This plate closes the front of a vane pump's first stage and hangs the 8 kg pump core on its bracket.

Datum: rotor axis and bracket face; x across, y up, mm.
- Stage face: 16 behind the bracket face; a 64 rotor runs 0.03 from it.
- Bracket: 40 register; four M6 on a 54 circle at 45°, entering 10; O-ring 65 x 2.5 around them.
- Journal: 160 N at 1,400 rpm in a bronze bush 16 x 22 x 16. Outside it, a shaft seal 16 x 30 x 7 needs oil at its lip.
- Stator: oil gallery 4.5 at (0, −48); fixed 6 mm dowels at (±37, −30).
- M6 tie screws end here at (±37, 20) and (±36, −41), tips 6 from the bracket face.
- Tank oil at 80 °C surrounds it; none may leak into the stage.
- 3,000 a year.

The rotor's end runs 0.03 mm from this plate, so it is cast iron, which keeps its shape and runs well under oil. It is sand cast, and the stage face is ground, so that a film of sealant is enough against the stator.

A spigot 39.97 mm across and 10 mm long centres the core in the bracket. It also houses the shaft seal, with 5 mm of wall around the 30 mm seat. The bush sits 0.3 mm below the stage face, so the rotor cannot rub on it.

Oil comes along the gallery, up a drilled riser to the bush, and through a 2 mm branch to the seal's lip. The riser's outer end is tapped M5 for a plug.

The bracket screws lie in front of the rotor, where a through hole would open into the stage. They are drilled 13 mm deep in 16. A groove 1.9 mm deep squeezes the O-ring by 24%. The tie screws get 10 mm of thread. The dowel holes are 6.01 mm, so the cover slides off while the dowels stay put.

CAD program (FreeCAD, mm):

```python
"""Front cover."""

import FreeCAD as App
import Part
from FreeCAD import Vector
from math import cos, radians, sin, sqrt, tan

PITCH = {3: 0.5, 4: 0.7, 5: 0.8, 6: 1, 10: 1, 12: 1.5, 16: 1.5, 22: 1.5}
CORE_TAP = (11.5, 13)
RISER_TAP = 7.5
UP = Vector(0, 0, 1)
DOWN = Vector(0, 0, -1)


def polar(r, *angles):
    return [(r * cos(radians(a)), r * sin(radians(a))) for a in angles]


CORE_SPIGOT, SPIGOT_L, CORE_SCREWS = 40, 10, polar(27, 45, 135, 225, 315)
PLAY = 0.03
FRONT_T = 16
CORE_HALF, CORE_TOP, CORE_BOTTOM, IRON_STOCK = 44, 41, -49, 2
TIES = [(-37, 20), (37, 20), (36, -41), (-36, -41)]
DOWELS = [(-37, -30), (37, -30)]
DOWEL_D = 6
DOWEL_SLIP = DOWEL_D + 0.01
SPIGOT_R = (CORE_SPIGOT - PLAY) / 2
KEEL_W, KEEL_Y, GALLERY, GALLERY_D, RISER_Z, SEAL_FEED, SEAL_FEED_D = 14, -59, (0, -48), 4.5, 8, (0, -13), 2
GALLERY_END = RISER_Z + 3
BUSH_D, LIP_SEAL_D, LIP_SEAT = 22, 30, 7.5  # DIN 3760 seals 16 x 30 x 7
CORE_RING = 65
RING_DEEP = 1.9
GROOVE_W = 3.4


def bore(d, depth, place, direction):
    return Part.makeCylinder(d / 2, depth, Vector(*place), direction)


def tapped(d, depth, drilled, place, direction):
    return [bore(d, depth, place, direction), bore(d - PITCH[d], drilled, place, direction)]


def make_ring(inside, outside, thickness):
    return Part.makeCylinder(outside / 2, thickness).cut(Part.makeCylinder(inside / 2, thickness))


def iron_outline(z, inset):
    """The outline of the casting at height z, with its sides moved in by the draft."""
    side, keel = CORE_HALF - inset, KEEL_W / 2 - inset
    top, bottom = CORE_TOP + IRON_STOCK - inset, CORE_BOTTOM + inset
    right = [
        (keel, KEEL_Y + inset, 3 - inset),
        (keel, bottom, 3 + inset),
        (side, bottom, 8 - inset),
        (side, top, 3 - inset),
    ]
    corners = right + [(-x, y, r) for x, y, r in reversed(right)]
    points = [Vector(x, y, z) for x, y, r in corners]

    arcs = []
    for i, (x, y, r) in enumerate(corners):
        corner = points[i]
        back = (points[i - 1] - corner).normalize()
        ahead = (points[(i + 1) % len(points)] - corner).normalize()
        middle = corner + (back + ahead) * (r * (1 - 1 / sqrt(2)))
        arcs.append((corner + back * r, middle, corner + ahead * r))

    edges = []
    for i, arc in enumerate(arcs):
        edges.append(Part.LineSegment(arcs[i - 1][2], arc[0]).toShape())
        edges.append(Part.Arc(*arc).toShape())
    return Part.Wire(edges)


def iron_block(thickness):
    """A plate of the core as cast, parted in the middle, with stock on both faces and on top."""
    inset = (thickness / 2 + IRON_STOCK) * tan(radians(1))
    sections = [
        iron_outline(-IRON_STOCK, inset),
        iron_outline(thickness / 2, 0),
        iron_outline(thickness + IRON_STOCK, inset),
    ]
    return Part.makeLoft(sections, True, True)


def core_plate(thickness):
    machined = Part.makeBox(
        4 * CORE_HALF, 4 * CORE_HALF, thickness, Vector(-2 * CORE_HALF, CORE_TOP - 4 * CORE_HALF, 0)
    )
    return iron_block(thickness).common(machined)


spigot = Part.makeCone(SPIGOT_R - 0.5, SPIGOT_R, 0.5, Vector(0, 0, -SPIGOT_L)).fuse(
    Part.makeCylinder(SPIGOT_R, SPIGOT_L - 0.5, Vector(0, 0, 0.5 - SPIGOT_L))
)
cover = core_plate(FRONT_T).fuse(spigot)

cuts = [bore(BUSH_D, FRONT_T + SPIGOT_L + 2, (0, 0, -SPIGOT_L - 1), UP)]
cuts += tapped(5, RISER_TAP, -KEEL_Y, (0, KEEL_Y, RISER_Z), Vector(0, 1, 0))
# seat of the lip seal, with its lead-in
cuts.append(bore(LIP_SEAL_D, LIP_SEAT, (0, 0, -SPIGOT_L), UP))
cuts.append(Part.makeCone(LIP_SEAL_D / 2 + 0.5, LIP_SEAL_D / 2, 0.5, Vector(0, 0, -SPIGOT_L)))
# lead-in of the bush
cuts.append(Part.makeCone(BUSH_D / 2 - 0.5, BUSH_D / 2 + 0.5, 1, Vector(0, 0, FRONT_T - 1)))
cuts.append(bore(GALLERY_D, GALLERY_END, (*GALLERY, FRONT_T), DOWN))
cuts.append(bore(SEAL_FEED_D, RISER_Z + SPIGOT_L, (*SEAL_FEED, RISER_Z), DOWN))  # floods the seal's lip
cuts.append(make_ring(CORE_RING, CORE_RING + 2 * GROOVE_W, RING_DEEP))
for x, y in CORE_SCREWS:
    cuts += tapped(6, *CORE_TAP, (x, y, 0), UP)
for x, y in TIES:
    cuts.append(bore(6, FRONT_T, (x, y, 0), UP))
for x, y in DOWELS:
    cuts.append(bore(DOWEL_SLIP, FRONT_T, (x, y, 0), UP))

for tool in cuts:
    cover = cover.cut(tool)

result = cover
Part.show(result)
```
